Tap water and water returning from a bypass both have to enter a pump through one port, and this fitting joins them. It screws into a G1/2 port tapped 15 mm deep, over a 2 mm flat washer of 21.5 mm bore. At its far end it takes a garden hose swivel with a G3/8 stud 8 mm long. One side takes a G1/4 hose barb, its axis 22 mm from the washer, and the opposite side a G1/8 plug. Flow is up to 15.9 L/min of cold water at mains pressure, and the operator pulls on the hose daily. It must tighten with an ordinary spanner. We use 1,000 a year.

Brass C360 hexagon bar, 25 mm across flats, gives the spanner its grip and the side ports flat faces to seat on. So the fitting needs only turning, cross drilling and tapping, with no casting or brazing.

A 12 mm bore runs right through and keeps the water at 2.3 m/s. The G1/2 stud is 12 mm long, of which 10 mm enters the port once the washer is on. Its thread relief is 18 mm across, which leaves a 3 mm wall where a pull on the hose bends it most. A 25 mm collar bears on the washer.

The body is 42 mm long from that collar. The G3/8 tap drill, 13.2 mm deep, then ends just short of the G1/4 port, so the two threads do not cut into each other. At the hose end the wall round the thread is at least 4 mm.

The part in FreeCAD (millimetres):

```python
"""Inlet tee."""

from math import cos, radians, sin

import FreeCAD as App
import Part
from FreeCAD import Vector


G18, G14, G38, G12 = (9.728, 0.907, 8.8), (13.157, 1.337, 11.8), (16.662, 1.337, 15.25), (20.955, 1.814, 19)
IN_D = 12
FITTING_AF = 25
FITTING_TAP = 10.5
TEE_L = 42
TEE_NECK = 8
TEE_BRANCH = 22


def tapped(thread, depth):
    return [(thread[0], depth), (thread[2], depth + round(2 * thread[1], 1))]


def crown(af, z0, z1):
    """The outline that a hexagon head is chamfered to."""
    corners = af / cos(radians(30))
    return [(af, z0), (corners, z0 + af / 20), (corners, z1 - af / 20), (af, z1)]


TEE_END = [(G12[0] - 2.4, -12), (G12[0], -10.8), (G12[0], -3), (18, -3), (18, 0), (FITTING_AF, 0), (FITTING_AF, 2), (21, 2), (21, TEE_NECK)]
TEE_PORTS = [(G14, 14, 1), (G18, 11, -1)]


def spin(outline):
    """Revolves (diameter, z) points, closed along the axis."""
    points = [(0, outline[0][1]), *outline, (0, outline[-1][1]), (0, outline[0][1])]
    wire = Part.makePolygon([Vector(d / 2, 0, z) for d, z in points])
    return Part.Face(wire).revolve(Vector(0, 0, 0), Vector(0, 0, 1), 360)


def holes(body, steps, origin, direction):
    """Stepped holes of (diameter, depth) that go in from the origin along the direction."""
    for d, depth in steps:
        body = body.cut(Part.makeCylinder(d / 2, depth, origin, direction))
    return body


# Turned from hexagon bar
corner_r = FITTING_AF / cos(radians(30)) / 2
corners = [Vector(corner_r * cos(radians(60 * i)), corner_r * sin(radians(60 * i)), TEE_NECK) for i in range(6)]
hexagon = Part.Face(Part.makePolygon(corners + corners[:1]))
head = hexagon.extrude(Vector(0, 0, TEE_L - TEE_NECK)).common(spin(crown(FITTING_AF, TEE_NECK, TEE_L)))
tee = head.fuse(spin(TEE_END)).removeSplitter()

tee = holes(tee, tapped(G38, FITTING_TAP) + [(IN_D, TEE_L - TEE_END[0][1])], Vector(0, 0, TEE_L), Vector(0, 0, -1))
for thread, depth, j in TEE_PORTS:
    tee = holes(tee, tapped(thread, depth), Vector(0, j * FITTING_AF / 2, TEE_BRANCH), Vector(0, -j, 0))

result = tee.removeSplitter()
Part.show(result)
```
